A drone's fuselage has a 124 mm long opening across its curved back, where two 1.4 mm shell halves meet on the centre line, and this part must fill it flush and seat a finned cooling plate, 54 x 104 x 2 mm, which lifts out together with the motor controller of 46 x 80 x 22 mm under it. Measured aft from the opening's front edge, the plate's centre is at 62 mm, an antenna cable of 2.5 mm comes up at 154 mm, and a tail lining begins at 283 mm; the open seam between has to be joined on the inside. The plate's four M3 screws lie on 40 x 94 mm, its outer face sits 2 mm below the crown, and plate and controller pull with about 6 N at 3.8 g, outdoors, on 100 aircraft a year.

The piece has to follow a double-curved shell and also hold a flat seat, so I sinter it in PA12; 100 a year wouldn't repay a mould. Its outside is the fuselage's own surface, and a 1.3 mm lining laps both halves inside the opening. The lining continues aft as a strip 22 mm wide, stopping 1 mm short of the tail lining, so one part also joins the seam.

The plate drops into a recess with 0.4 mm of gap all round. Below it, a 48 x 84 mm window passes the controller with 1 mm to spare at each side and 2 mm at each end, and a narrower, longer window gives room for its leads. Four 8 mm posts take heat-set inserts, since the screws come out at every service. A 9 mm hole passes the antenna cable. Where the outer edge would run out to a knife edge it ends in a 0.9 mm land, which adhesive fairs in before painting.

The part in CadQuery (millimetres):

```python
"""Controller bay. The seat of the cooling plate (SPINE_PLATE), through which the motor controller lifts out. Y runs aft and Z up; the opening's front edge lies at y = 354."""

import math
import cadquery as cq

BOND = 0.1  # glue line
SEAM = 0.4  # gap round hatches and covers
NOSE_Y, TAIL_Y, THRUST_Z = -459, 826, 222
HULL = [(NOSE_Y, 0, 146, 146), (-448, 29, 175, 116), (-430, 44, 195, 101), (-390, 61, 221, 86), (-320, 78, 249, 75), (-220, 90, 271, 70), (-100, 95, 282, 70), (20, 95, 282, 76),
        (140, 91, 274, 89), (260, 83, 261, 108), (380, 71, 250, 132), (500, 56, 244, 156), (620, 41, 242, 177), (740, 30, 244, 191), (TAIL_Y, 25, THRUST_Z + 25, THRUST_Z - 25)]
FULLNESS = 2.3  # of the sections; 2 is an ellipse
SHELL = 1.4
LEDGE_WALL = 1.3
LINING = -SHELL - BOND  # where bonded frames meet the shell
EDGE_LAND = 0.9  # a sintered edge that would run out to nothing on the shell ends in a land
LEDGE, LEDGE_LAP, HATCH_R = 5, 8, 12
CONTROLLER_BAY = [(354, 330), (354, 244), (478, 237), (478, 330)]  # from the side
SEAM_STRIP_W = 22
SPINE_HOLE = 9
HELIX_Y = 508
PUSHER_ESC = (46, 80, 22)
PUSHER_ESC_Y = 416
SPINE_PLATE = (54, 104)
SPINE_PLATE_HOLES = (40, 94)
SPINE_PLATE_SUNK = 2
COOLER_T = 2
TAIL_FRAME_Y = 645  # the tail lining begins 8 ahead of this


def fair(knots, values):
    """The natural cubic spline through values, as a function."""
    n, h = len(knots), [b - a for a, b in zip(knots, knots[1:])]
    bend = [0.0] * n
    for _ in range(60):
        for i in range(1, n - 1):
            kink = (values[i + 1] - values[i]) / h[i] - (values[i] - values[i - 1]) / h[i - 1]
            bend[i] = (6 * kink - h[i - 1] * bend[i - 1] - h[i] * bend[i + 1]) / (2 * (h[i - 1] + h[i]))

    def curve(u):
        i = min(max(sum(knot <= u for knot in knots) - 1, 0), n - 2)
        t = (u - knots[i]) / h[i]
        return values[i] * (1 - t) + values[i + 1] * t - h[i] ** 2 * t * (1 - t) * (bend[i] * (2 - t) + bend[i + 1] * (1 + t)) / 6
    return curve


HULL_LINES = [fair([math.sqrt(row[0] - NOSE_Y) for row in HULL], [row[k] for row in HULL]) for k in (1, 2, 3)]


def hull_row(y, grow=0.0):
    """Half width, top and bottom of the fuselage at y, grow outside its skin."""
    turns = [math.radians(a) for a in range(-88, 89, 4)]
    pick = max if grow > 0 else min
    return [way * pick(way * line(math.sqrt(max(y + grow * math.sin(a) - NOSE_Y, 0))) + grow * math.cos(a) for a in turns) for line, way in zip(HULL_LINES, (1, 1, -1))]


def ring(y, half, top, bottom):
    """A full oval across Y."""
    mid = (top + bottom) / 2
    points = []
    for k in range(24):
        c, s = -math.cos(k * math.pi / 12), math.sin(k * math.pi / 12)
        r = (abs(c) ** FULLNESS + abs(s) ** FULLNESS) ** (-1 / FULLNESS)
        points.append(cq.Vector(half * r * c, y, mid + r * s * (top - mid if s > 0 else mid - bottom)))
    return cq.Wire.assembleEdges([cq.Edge.makeSpline(points, periodic=True, parameters=list(range(25)))])


def hull(grow=0.0):
    """The fuselage as one solid, a little longer than its shell."""
    stations = [NOSE_Y - grow + 0.4 + (TAIL_Y + 14 - NOSE_Y) * (k / 34) ** 2 for k in range(35)]
    return cq.Workplane(obj=cq.Solid.makeLoft([ring(y, *hull_row(y, grow)) for y in stations]))


ON_SPINE = cq.Plane(
    origin=(0, PUSHER_ESC_Y, hull_row(PUSHER_ESC_Y)[1] - SPINE_PLATE_SUNK),
    xDir=(-1, 0, 0),
    normal=(0, hull_row(PUSHER_ESC_Y + 0.5)[1] - hull_row(PUSHER_ESC_Y - 0.5)[1], -1),
)


def flank_x(y, z, grow=0.0):
    half, top, bottom = hull_row(y, grow)
    return half * max(1 - abs((2 * z - top - bottom) / (top - bottom)) ** FULLNESS, 0) ** (1 / FULLNESS)


def hatch_outline(opening, grow=0.0):
    """A hatch or an inlay from the side."""
    corners = [cq.Vector(y, z) for y, z in opening]
    radius = HATCH_R + grow
    arcs = []
    for before, corner, after in zip(corners[-1:] + corners[:-1], corners, corners[1:] + corners[:1]):
        ways = (before - corner).normalized(), (after - corner).normalized()
        inward = (ways[0] + ways[1]).normalized()
        angle = ways[0].getAngle(ways[1]) / 2
        center = corner + inward * (HATCH_R / math.sin(angle))
        start, end = [center + (corner + way * (HATCH_R / math.tan(angle)) - center) * (radius / HATCH_R) for way in ways]
        arcs.append((start, center - inward * radius, end))
    edges = []
    for arc, following in zip(arcs, arcs[1:] + arcs[:1]):
        edges += [cq.Edge.makeThreePointArc(*arc), cq.Edge.makeLine(arc[2], following[0])]
    if grow < 0:  # starts behind the first corner instead of ahead of it
        edges = edges[1:] + edges[:1]
    return cq.Wire.assembleEdges(edges)


def hatch_zone(opening, grow=0.0):
    outline = hatch_outline(opening, grow).moved(cq.Location(cq.Plane.named("YZ", (-120, 0, 0))))
    return cq.Workplane(obj=cq.Solid.extrudeLinear(outline, [], cq.Vector(240, 0, 0)))


def hatch_throat(opening, grow, layer, short=0.1):
    """An opening from above, as it lies on one layer of the skin, closed straight across where it comes so short of the seam; it blunts an edge that the side cut leaves at a flat angle."""
    edge = hatch_outline(opening, grow).positions([k / 400 for k in range(400)])
    half = sorted(((flank_x(p.x, p.y, layer), p.x) for p in edge if hull_row(p.x, layer)[2] + short < p.y < hull_row(p.x, layer)[1] - short), key=lambda p: p[1])
    other = [(-x, y) for x, y in reversed(half)]
    return (
        cq.Workplane("XY")
        .spline(half)
        .lineTo(*other[0])
        .spline(other[1:], includeCurrent=True)
        .close()
        .extrude(400)
    )


def seam_zone(front, rear):
    """Along the top seam of the halves."""
    middle = sum(hull_row((front + rear) / 2)[1:]) / 2
    return cq.Workplane("XY", origin=(0, front, middle)).box(SEAM_STRIP_W, rear - front, 600 - middle, centered=(True, False, False))


def inlay(opening, front, *bosses):
    """Fills an opening flush, laps both halves round it, and runs on along their seam to 1 short of the tail lining; its edges end in a land, which the adhesive fairs in."""
    lap = hatch_throat(opening, LEDGE, LINING).intersect(hatch_zone(opening, LEDGE_LAP))
    frame = hull(LINING).intersect(lap.union(seam_zone(front, TAIL_FRAME_Y - 9)))
    skin = hull().intersect(hatch_zone(opening, -BOND)).intersect(hatch_throat(opening, -BOND, -EDGE_LAND))
    inside = hull(LINING - LEDGE_WALL)
    for boss in bosses:
        inside = inside.cut(boss)
    return frame.union(skin).cut(inside)


def rounded(width, height, radius):
    return cq.Sketch().rect(width, height).vertices().fillet(radius)


posts = cq.Workplane(ON_SPINE).rarray(*SPINE_PLATE_HOLES, 2, 2).circle(4).extrude(COOLER_T + 6)
seat = cq.Workplane(ON_SPINE).workplane(offset=-9).rect(SPINE_PLATE[0] + 4, SPINE_PLATE[1] + 4).extrude(COOLER_T + 11)
bay = inlay(CONTROLLER_BAY, PUSHER_ESC_Y, seat, posts)

plate = (
    cq.Workplane(ON_SPINE)
    .workplane(offset=COOLER_T)
    .placeSketch(rounded(SPINE_PLATE[0] + 2 * SEAM, SPINE_PLATE[1] + 2 * SEAM, 3 + SEAM))
    .extrude(-12)
)
controller = cq.Workplane(ON_SPINE).placeSketch(rounded(PUSHER_ESC[0] + 2, PUSHER_ESC[1] + 4, 3)).extrude(12)
leads = cq.Workplane(ON_SPINE).placeSketch(rounded(SPINE_PLATE_HOLES[0] - 10, SPINE_PLATE[1] - 6, 3)).extrude(12)  # for its leads
inserts = cq.Workplane(ON_SPINE).rarray(*SPINE_PLATE_HOLES, 2, 2).circle(2).extrude(12)  # for a heat-set insert
helix_hole = cq.Workplane("XY", origin=(0, HELIX_Y, hull_row(HELIX_Y)[1])).circle(SPINE_HOLE / 2).extrude(6, both=True)

result = bay.cut(plate).cut(controller).cut(leads).cut(inserts).cut(helix_hole)
```
